The top frame of a motion platform has three long side members of 80 mm square tube that would meet at 60° but stop short, and at each of the three corners two short members, one behind the other, bridge the gap: the outer one's centreline lies 895 mm from the frame's middle and joins the ends of the side members, while the inner one lies at 815 mm and fits between their inner faces, which are 532 mm from the middle. A bracket 196 mm wide hangs below each such pair, and two legs push it up with as much as 33 kN together. Everything is painted steel used indoors, at twelve frames a year.

Two different places need filling, but one piece can do both. The outer gap needs a mitred piece with its long side outward, and the inner gap widens toward the frame's middle at the same 30°. With a centreline length of 287.5 mm the same tube fits either place, turned round for the inner one. That makes 72 equal pieces a year with one saw setting.

I use 80 × 80 × 6 mm S235 tube, flush with the side members above and below. The long side is about 334 mm and the short one 241 mm.

Each tube takes about half the bracket's load, 16.5 kN. Spread over 196 mm of a 287.5 mm span, this bends it with 16,500 × (575 − 196)/8 = 0.78 kN m, or some 20 MPa. The strength is ample; the section follows from the joint. No holes are needed, as everything is welded.

The model, in build123d:

```python
"""Corner tube, along x. The origin is the tube's own middle, not the frame's; the long side is toward -y, which looks outward in the outer place and toward the frame's middle in the inner one."""

import math
from build123d import *

SIN60, TAN30 = math.sin(math.radians(60)), math.tan(math.radians(30))
TUBE = 80
TUBE_WALL = 6
TUBE_R = 9
TOP_END, TOP_SIDE = 935, 612  # outer faces, from the middle
CORNER_HALF = (TOP_SIDE - TUBE / 2 - (TOP_END - TUBE / 2) / 2) / SIN60
width = TUBE
height = TUBE
wall = TUBE_WALL
radius = TUBE_R
half = CORNER_HALF

with BuildPart() as tube:
    with BuildSketch(Plane.YZ):
        if wall:
            RectangleRounded(width, height, radius)
            RectangleRounded(width - 2 * wall, height - 2 * wall, radius - wall, mode=Mode.SUBTRACT)
        else:
            Rectangle(width, height)
    extrude(amount=half + width, both=True)
    with BuildSketch():
        Polygon((-half - width * TAN30, -width), (half + width * TAN30, -width), (half - width * TAN30, width), (-half + width * TAN30, width), align=None)
    extrude(amount=height, both=True, mode=Mode.INTERSECT)

result = tube.part
```
